We need the hinge pin for a drone's folding arm. Take z = 0 at the top of the arm's upper bush flange. Above it, the hub block's top finger has an 8 mm bore up to z 12. Below it, the arm's two bushed fingers and the block's other fingers have 5 mm bores, down to the block's underside at z −38. Under that come a 1 mm washer, two 0.5 mm disc springs and an M5 lock nut 6.2 mm high. Together they must pull the arm's fingers down with 650 N, without squeezing the block's fork. The arm turns 126° by hand, and in flight each of its fingers pushes sideways with up to 2.35 kN. The nut is tightened from below, with only the pin's top in reach from above. It lives outdoors. 240 a year.

A headed bolt would bear on the block and pinch the fork, and the arm would stay loose. So the pin has a shoulder: 8 mm above z = 0 and 5 mm below. The shoulder passes through the top finger and bears on the arm's bush, so the springs pull on the arm itself.

Each arm finger loads the 5 mm part in double shear: 2,350 / (2 × 19.3) = 61 MPa. Bending is harder on it. The bushed finger is 8.8 mm wide, less a 0.5 mm chamfer in its bore, and the block's fingers take half the load each, about 2 mm inside their edges, so the lever is some 4.7 mm: 1,175 × 4.7 / 12.0 mm³ = 460 MPa. At the hardness below, the steel yields at roughly 1,000 MPa. The steel is 420 stainless, turned, hardened to 38 HRC and ground, because it has to resist rain and wear in the bushes. Both diameters are 0.04 mm under their bores, for a close running fit.

The corner under the shoulder has a 0.4 mm radius. A grinding wheel can't leave it sharp, and a crack could start there, where the pin is bent: some 2.3 mm from the top finger's push, with 1,175 × 2.3 / 12.0 = 225 MPa. A corner of 0.05 mm would raise that about threefold. The radius raises it only 1.8 times, but it ends 0.4 mm further down, where the bending is 1,175 × 2.7 / 12.0 = 264 MPa. That makes some 475 MPa, slightly more than the pin bears in the middle of the arm's finger, and under half of what the steel yields at.

On a bush with a plain edge, the radius would hold the shoulder about 0.3 mm off the flange. So the bush's designer is asked for a 0.5 mm chamfer at the top of the upper bush's bore. The shoulder then lies flat on a ring from 6 to 7.96 mm across, and presses it with 650 / 21.5 = 30 MPa, which is light for bronze.

The pin stands 2 mm proud of the block, with a slot 1.2 mm wide and 1.5 mm deep across its top, so a screwdriver holds it while the nut turns. The 9 mm threaded tail takes springs and nut with 1.7 mm to spare.

The model, in CadQuery:

```python
"""Pivot pin. Its shoulder lies on z = 0 and bears on the upper bush; the M5 tail takes the disc springs and their nut."""

import cadquery as cq

HUB_GAP = 50
FINGER_HIGH = 12
PIN_D, PIN_PLAY, PIN_NECK, PIN_PROUD, PIN_SLOT, PIN_TAIL = 5, 0.04, 8, 2, (1.2, 1.5), 9
PIN_FILLET = 0.4  # under the shoulder; a 0.5 mm chamfer in the upper bush's bore clears it
BUSH_FLANGE = (10, 1)
PIN_WASHER = (5.3, 10, 1)
Z_THRUST = FINGER_HIGH + BUSH_FLANGE[1]

PIN_TOP, PIN_FOOT = HUB_GAP / 2 + PIN_PROUD - Z_THRUST, -HUB_GAP / 2 - Z_THRUST - PIN_WASHER[2]
PIN_END = PIN_FOOT - PIN_TAIL

r, neck = (PIN_D - PIN_PLAY) / 2, (PIN_NECK - PIN_PLAY) / 2
pin = (
    cq.Workplane("XZ")
    .moveTo(0, PIN_TOP)
    .lineTo(neck - 0.4, PIN_TOP)
    .lineTo(neck, PIN_TOP - 0.4)
    .lineTo(neck, 0)
    .lineTo(r + PIN_FILLET, 0)
    .tangentArcPoint((r, -PIN_FILLET), relative=False)
    .lineTo(r, PIN_END + 0.5)
    .lineTo(r - 0.5, PIN_END)
    .lineTo(0, PIN_END)
    .close()
    .revolve(360, (0, 0, 0), (0, 1, 0))
)
slot = cq.Workplane("XY", origin=(0, 0, PIN_TOP)).rect(2 * PIN_NECK, PIN_SLOT[0]).extrude(-PIN_SLOT[1])

result = pin.cut(slot)
```
